A gearmotor drives each wheel of a floor grinder through one open, greased spur pair, forward and back, with 43 N m on the motor's shaft in normal running and 100 N m at peak. The small gear sits on a 22 mm shaft with a 6 mm key, against a shoulder; the shaft ends 35.5 mm from that shoulder, where an M6 screw and a 30 mm washer hold the gear on. It meshes with a hardened gear of 54 teeth, module 2.5, at 90 mm between centres, whose teeth lie from 10 to 35 mm from the shoulder. Yearly need: 240.

The centre distance leaves 2 × 90 / 2.5 - 54 = 18 teeth, just enough to be cut at 20 degrees without undercut.

At 100 N m the teeth carry 100 / 0.0225 = 4.4 kN. That gives about 230 MPa at the root by Lewis and nearly 1,100 MPa of contact pressure. The contact pressure asks for a case-hardened flank, hence 16MnCr5. The blank is turned, broached and hobbed, then hardened, and the bore is ground last.

The teeth are 27 mm wide and overlap the 25 mm mate by 1 mm on each side, so small errors in position cost no contact. A plain hub of 36 mm diameter and 9 mm length reaches back to the shoulder and lets the hob run out. Over the keyway 5.6 mm of steel remain below the tooth roots, more than two modules. At 36 mm long the gear stands 0.5 mm proud of the shaft, so the washer clamps the gear and not the shaft's end.

The part in CadQuery (millimetres):

```python
"""Wheel pinion."""

import math
import cadquery as cq


def polar(r, angle):
    return r * math.cos(math.radians(angle)), r * math.sin(math.radians(angle))


BACKLASH = 0.25
WHEEL_MODULE = 2.5
Z_PINION = 18
WHEEL_GEAR_W = 25
GEARBOX_SHAFT = 22
KEYS = {22: (6, 6, 3.5), 30: (8, 7, 4), 40: (12, 8, 5), 42: (12, 8, 5)}  # DIN 6885: width, height, depth in the shaft


def keyway_top(d):
    return d / 2 + KEYS[d][1] - KEYS[d][2] + 0.3


def gear_outline(plane, module, teeth):
    """Involute teeth of 20 degrees, one of them on +x."""
    pitch = module * teeth / 2
    base, tip, root = pitch * math.cos(math.radians(20)), pitch + module, pitch - 1.25 * module

    def involute(r):
        a = math.acos(min(base / r, 1))
        return math.tan(a) - a

    def half(r):
        return math.degrees((math.pi * module / 2 - BACKLASH) / (2 * pitch) + involute(pitch) - involute(r))

    radii = [base + (tip - base) * (k / 4) ** 1.4 for k in range(5)]
    foot = half(base) + math.degrees(0.15 * module / root)
    waist_r, waist = (root + base) / 2, 0.72 * half(base) + 0.28 * foot

    gear = plane.moveTo(*polar(root, -foot))
    for k in range(teeth):
        at = 360 * k / teeth
        gear = (
            gear.threePointArc(polar(waist_r, at - waist), polar(base, at - half(base)))
            .spline([polar(r, at - half(r)) for r in radii[1:]], includeCurrent=True)
            .threePointArc(polar(tip, at), polar(tip, at + half(tip)))
            .spline([polar(r, at + half(r)) for r in radii[-2::-1]], includeCurrent=True)
            .threePointArc(polar(waist_r, at + waist), polar(root, at + foot))
            .threePointArc(polar(root, at + 180 / teeth), polar(root, at + 360 / teeth - foot))
        )
    return gear.close()


def tip_d(module, teeth):
    return module * (teeth + 2)


PINION_W = WHEEL_GEAR_W + 2
PINION_L = 36
HUB_D = 36
EDGE = 0.5


def make_wheel_pinion():
    bore, hub, tip = GEARBOX_SHAFT / 2, HUB_D / 2, tip_d(WHEEL_MODULE, Z_PINION) / 2
    shoulder = PINION_L - PINION_W

    # turned blank, outside corners chamfered
    blank = (
        cq.Workplane("XZ")
        .polyline([
            (bore + EDGE, 0),
            (hub - EDGE, 0),
            (hub, EDGE),
            (hub, shoulder),
            (tip - EDGE, shoulder),
            (tip, shoulder + EDGE),
            (tip, PINION_L - EDGE),
            (tip - EDGE, PINION_L),
            (bore + EDGE, PINION_L),
            (bore, PINION_L - EDGE),
            (bore, EDGE),
        ])
        .close()
        .revolve(360, (0, 0, 0), (0, 1, 0))
    )

    # tooth gaps
    rim = cq.Workplane("XY", origin=(0, 0, shoulder)).circle(WHEEL_MODULE * (Z_PINION / 2 + 2))
    gaps = gear_outline(rim, WHEEL_MODULE, Z_PINION).extrude(PINION_W)

    keyway = cq.Workplane("XY").box(
        keyway_top(GEARBOX_SHAFT), KEYS[GEARBOX_SHAFT][0], PINION_L, centered=(False, True, False)
    )
    return blank.cut(gaps).cut(keyway)


result = make_wheel_pinion()
```
